- Carries the winding and the magnetic field of a three-phase, two-pole, 50 Hz motor: 0.37 kW, 1.3 N·m.
- Winding: three phases, each 448 turns of 0.56 mm wire, laid in from the bore. Copper can fill about 0.43 of the room given to it.
- Rotor: 57.4 mm diameter, 60 mm long, on the same axis, with an air gap of 0.3 mm.
- Frame: aluminium, bored 110 mm from the rear. The bore ends at a step down to 108 mm; the rotor's middle lies 30 mm behind that step. The core must stay tight in the frame up to 150 °C, where the winding's protector trips.
- Yearly need: 10,000.

The field alternates at 50 Hz, so the core is a stack of 0.5 mm electrical steel sheets, which keeps eddy currents small. Stamping suits 120 equal sheets per motor.

It has 24 slots, four for each pole and phase. Each holds 448 × 6 / 24 = 112 wires, or 27.6 mm² of copper in about 64 mm², a fill of 0.43. The slots widen outward, which leaves parallel teeth about 3.7 mm wide. The 2 mm mouths let the wires in a few at a time.

In a two-pole motor the ring behind the slots carries half a pole's flux, gathered by six teeth: 6 × 3.7 × 2/π = 14 mm of fully loaded tooth. The ring is 13.6 mm thick, so teeth and ring are loaded about alike.

The bore is 58 mm, for the 0.3 mm air gap. The outside is ground to 110.18 mm and shrunk into the frame. At 150 °C the aluminium gains 11 × 10⁻⁶ × 110 × 130 = 0.16 mm on the steel, so the fit still grips.

The model, in CadQuery:

```python
"""Stator core."""

import cadquery as cq

STATOR_D = 110
STATOR_BORE = 58
CORE_L = 60
SHRINK = 0.18
SLOTS, STATOR_SLOT, SLOT_MOUTH = 24, [(30, -2.1), (41.5, -3.6), (41.5, 3.6), (30, 2.1)], 2


def stator_slots():
    slot = (
        cq.Workplane("XY", origin=(0, 0, -CORE_L / 2))
        .polyline(STATOR_SLOT)
        .close()
        .extrude(CORE_L)
        .edges("|Z")
        .fillet(1.5)
        .val()
    )
    return (
        cq.Workplane("XY")
        .polarArray(0, 0, 360, SLOTS)
        .eachpoint(lambda loc: slot.moved(loc))
    )


stock = 0

core = (
    cq.Workplane("XY", origin=(0, 0, -CORE_L / 2))
    .circle((STATOR_D + SHRINK) / 2 + stock)
    .circle(STATOR_BORE / 2)
    .extrude(CORE_L)
    .cut(stator_slots())
)

mouths = (
    cq.Workplane("XY", origin=(0, 0, -CORE_L / 2))
    .polarArray(STATOR_BORE / 2, 0, 360, SLOTS)
    .rect(4, SLOT_MOUTH)
    .extrude(CORE_L)
)

result = core.cut(mouths)
```
